- The moving part of a water tank's outlet valve: shut by a spring, opened by a fixed post as the tank is set down.
- Datum: top face of a soft rubber seat, 3 mm thick, with a 4.6 mm hole. Below it the bore is 9.8 mm.
- The post's top is a ring, 4.8 mm inside and 7.8 mm outside, 11.5 mm below the datum. It must lift the pin by 2.5 mm, and water then flows down through the ring.
- Spring: 7.6 mm outside, 0.5 mm wire, pressing up against the seat's underside. It gives 1.7 N at 9.5 mm long and about 2.6 N at 7 mm.
- The pin goes in from below, through the seat.
- Always in cold drinking water; opened several times a day.
- 4,000 a year.

Water must pass along this pin, through the seat and into the post, so a round stem would be in the way. I use two crossed ribs, each 1 mm thick and 4 mm wide. They leave 9.6 mm² of the 16.6 mm² hole open.

Acetal suits it: it doesn't rust, takes up little water and slides well. It is moulded with the parting on the axis.

The head is 6.4 mm across, with a flat underside that seals on the rubber and a cone on top that leads it through the hole. From there to the foot's end is 14 mm, so the post lifts it by 14 − 11.5 = 2.5 mm.

The foot is 7.8 mm across and 1.5 mm thick, and carries the spring. A 6.3 mm step above it centres the spring's 6.6 mm bore. As the foot is also a cross, it can't cover the post's opening.

The part in CadQuery (millimetres):

```python
"""Tank pin, head up. z = 0 is the foot's end, 14 mm below the seat's top face when the valve is shut."""

import cadquery as cq

SEAT_R = 2.3
STEM_L = 14
FOOT_R = 3.9
FOOT_T = 1.5
TANK_SPRING_D = 7.6
TANK_SPRING_WIRE = 0.5

pilot = TANK_SPRING_D / 2 - TANK_SPRING_WIRE - 0.15
rib = [(FOOT_R, 0), (FOOT_R, FOOT_T), (pilot, FOOT_T), (pilot, FOOT_T + 1), (SEAT_R - 0.3, FOOT_T + 2), (SEAT_R - 0.3, STEM_L)]
outline = rib + [(-r, z) for r, z in rib[::-1]]

p = cq.Workplane("YZ").polyline(outline).close().extrude(0.5, both=True)
p = p.union(cq.Workplane("XZ").polyline(outline).close().extrude(0.5, both=True))

head = (
    cq.Workplane("XZ")
    .polyline([(0, STEM_L), (3.2, STEM_L), (3.2, STEM_L + 0.8), (1.5, STEM_L + 2.5), (0, STEM_L + 2.5)])
    .close()
    .revolve(360, (0, 0, 0), (0, 1, 0))
)

result = p.union(head)
```
